Six hubs in a row, 198 mm long together, carry the magnets of an eight-pole servo rotor that turns at up to 3,000 rpm inside a twelve-tooth stator; 6,000 are needed a year. Each takes eight magnets, 17.6 mm wide, 32.8 mm long, 4 mm thick in the middle and 1.6 mm at the edges, whose crowns must lie 28 mm from the axis under a tight band. The shaft is 33.92 mm in diameter, with 6 mm keys in one straight line standing to 19.5 mm from the axis, yet the magnet rows must be offset by -5, 0, +5, +5, 0 and -5 degrees to quiet the cogging; a hub passes on up to 5.7 Nm.

The section is constant, has to conduct flux and is needed by the thousand, so the hub is pressed from soft iron powder in one level and sintered. It is 33 mm long.

Eight flats, 24 mm from the axis, put the magnet crowns at 28 mm. Low ribs between them set each magnet's place with 0.2 mm of play and stay below the band, at 53.6 mm across.

With the keys in line, the offset has to come from the hub. Three different hubs would need three dies. Instead each hub has three keyways, at 95, 0 and -50 degrees. Magnet seats repeat every 45 degrees, so these give the -5, 0 and +5 degree rows from one piece. The keyways are 2.8 mm deep and lie near the middles of flats, where at least 4.0 mm of iron remains and the flux running round the hub is low. The 34 mm bore leaves a thin gap for adhesive.

The part in build123d (millimetres):

```python
"""Rotor hub."""

from build123d import *

CORE_D = 34
POLES = 8
HUB_L = 33
HUB_FLAT = 24
HUB_D = 53.6
STAGGER = 5
MAGNET_W = 17.6
MAGNET_T = 4
SEAT_PLAY = 0.2
SEAT_R = 0.3
KEY = 6
HUB_KEYWAY = 2.8
HUB_KEYWAYS = (90 + STAGGER, 0, -45 - STAGGER)


def hub_outside():
    """Eight flat magnet seats between low ribs."""
    with BuildSketch() as outside:
        Circle(HUB_D / 2)
        with PolarLocations(HUB_FLAT, POLES):
            RectangleRounded(MAGNET_T, MAGNET_W + SEAT_PLAY, SEAT_R, align=(Align.MIN, Align.CENTER), mode=Mode.SUBTRACT)
    return outside.sketch


def hub_inside():
    """The bore with three keyways: the one that takes the key sets the row's stagger."""
    with BuildSketch() as inside:
        Circle(CORE_D / 2)
        for angle in HUB_KEYWAYS:
            with PolarLocations(CORE_D / 2 + HUB_KEYWAY, 1, angle):
                RectangleRounded(KEY, KEY + 0.06, 0.25, align=(Align.MAX, Align.CENTER))
    return inside.sketch


with BuildPart() as hub:
    extrude(hub_outside(), HUB_L)
    extrude(hub_inside(), HUB_L, mode=Mode.SUBTRACT)

result = hub.part
```
